The lid of an oil tank carries a whole hydraulic power pack, about 45 kg. Positions (x, y) are from its centre.

- Tank rim: 356 × 424 mm, 25 wide; M8 at (±165.5, ±66.5), (±165.5, ±199.5), (0, ±199.5).
- Pump housing: 140 mm, hangs through at (-3, -85); four M10 studs on 165 mm, at 45°, fixed to the lid.
- Valve block at (52, 140): M8 from below at (±24, -37) and (±24, 36) from there; two 24 mm hexagon fittings pass at (±17, 0); a 7 mm drain at (0, -26).
- Cooler at (-104, 122): M6 at (±22, ±126) from there; ribs on the tank support its outer foot.
- Filter: 52 mm bowl at (-16, 58), M6 at ±(29.7, -29.7) from there.
- Riser: 28 mm, welded, (-8, 165).
- Junction box: M5 at (119, -27), (119, 79).
- Filler: M22 × 1.5, (124, -160).
- Earth: M6, (32, 45).
- 60 a year.

Nearly every feature is a hole at a given place, so the lid is one flat S235 plate, cut by laser and tapped in a jig.

It is 6 mm thick. That gives M6 six turns and the filler four, so cooler, filter, box and filler screw straight into the lid and need no nuts inside the tank. M10 would have only four turns, too few for the motor, so its four holes are 10.5 mm clearance for studs welded in from below.

The cooler's outer screws fall 36 mm beyond the tank's wall. A tab 72 mm wide runs out 46 mm to take them, over the tank's ribs.

Under the valve block one slot of 64 × 32 mm passes both hose fittings; their hexagons measure 28 mm over the corners and reach 31 mm from the middle. Pump housing and filter bowl get 1 mm of play, the welded riser 0.4 mm.

The part in CadQuery (millimetres):

```python
"""Tank lid. Its centre, from which the brief measures, lies here at x = -382, y = 0; its underside is at z = 0."""

from math import cos, radians, sin
import cadquery as cq

WELD_GAP = 0.2
CLEAR = {5: 5.5, 6: 6.6, 8: 9, 10: 11, 12: 13.5, 16: 17.5}
TANK_X = -382
TANK_L = 356
TANK_W = 424
RIM_W = 25
LID_T = 6
MOTOR_AT = (-385, -85)
MOTOR_CIRCLE = 165
BELL_D = 140
MANIFOLD_AT = (-330, 140)
MANIFOLD_W = 70
MANIFOLD_SCREWS = [(i * 24, y) for i in (-1, 1) for y in (-37, 36)]
RELIEF_DRAIN_Y = -26
COOLER_AT = (-486, 122)
COOLER_W = 92
COOLER_L = 232
COOLER_PORT_Y = (43, -77)
COOLER_SCREWS = [(i * 22, j * (COOLER_L / 2 + 10)) for i in (-1, 1) for j in (-1, 1)]
RISER_X = -390
RISER_D = 28
RETURN_SPAN = 110
RETURN_ANGLE = 37
FILTER_SCREW_R = 42
FILTER_INLET = 53
BOWL_D = 52
BOX_AT = (-263, 26)
BOX_SCREW_Y = 53
FILLER_AT = (-258, -160)
EARTH_AT = (-350, 45)
LID_SCREWS = [(TANK_X + i * (TANK_L - RIM_W) / 2, j * (TANK_W - RIM_W) / 2) for i in (-1, 1) for j in (-1, -1 / 3, 1 / 3, 1)] + [(TANK_X, j * (TANK_W - RIM_W) / 2) for j in (-1, 1)]
RISER_AT = (RISER_X, COOLER_AT[1] + COOLER_PORT_Y[0])
FILTER_AT = (COOLER_AT[0] + RETURN_SPAN * cos(radians(RETURN_ANGLE)), COOLER_AT[1] + COOLER_PORT_Y[1] + RETURN_SPAN * sin(radians(RETURN_ANGLE)) - FILTER_INLET)


def circle_of(count, radius, start=0):
    return [(radius * cos(radians(start + 360 * k / count)), radius * sin(radians(start + 360 * k / count))) for k in range(count)]


def moved(points, by):
    return [(x + by[0], y + by[1]) for x, y in points]


def rounded_plate(at, length, width, radius):
    return cq.Workplane("XY").center(*at).rect(length, width).extrude(LID_T).edges("|Z").fillet(radius)


MOTOR_HOLES = circle_of(4, MOTOR_CIRCLE / 2, 45)
BOX_SCREWS = circle_of(2, BOX_SCREW_Y, 90)
FILTER_SCREWS = circle_of(2, FILTER_SCREW_R, -45)
LID_TAPPED = {6: moved(COOLER_SCREWS, COOLER_AT) + moved(FILTER_SCREWS, FILTER_AT) + [EARTH_AT], 5: moved(BOX_SCREWS, BOX_AT), 22: [FILLER_AT]}

lid = (
    rounded_plate((TANK_X, 0), TANK_L, TANK_W, 2)
    .union(rounded_plate((COOLER_AT[0], COOLER_AT[1] + COOLER_L / 2 - 10), COOLER_W - 20, 60, 3))  # carries the cooler's outer foot
    .cut(rounded_plate(MANIFOLD_AT, MANIFOLD_W - 6, 32, 6))
)
lid = (
    lid.copyWorkplane(cq.Workplane("XY", origin=(0, 0, LID_T)))
    .pushPoints([MOTOR_AT]).hole(BELL_D + 1)
    .pushPoints(moved(MOTOR_HOLES, MOTOR_AT)).hole(10.5)
    .pushPoints(LID_SCREWS + moved(MANIFOLD_SCREWS, MANIFOLD_AT)).hole(CLEAR[8])
    .pushPoints(moved([(0, RELIEF_DRAIN_Y)], MANIFOLD_AT)).hole(12)
    .pushPoints([RISER_AT]).hole(RISER_D + 2 * WELD_GAP)
    .pushPoints([FILTER_AT]).hole(BOWL_D + 1)
)
for d, points in LID_TAPPED.items():
    lid = lid.pushPoints(points).hole(d)

result = lid
```
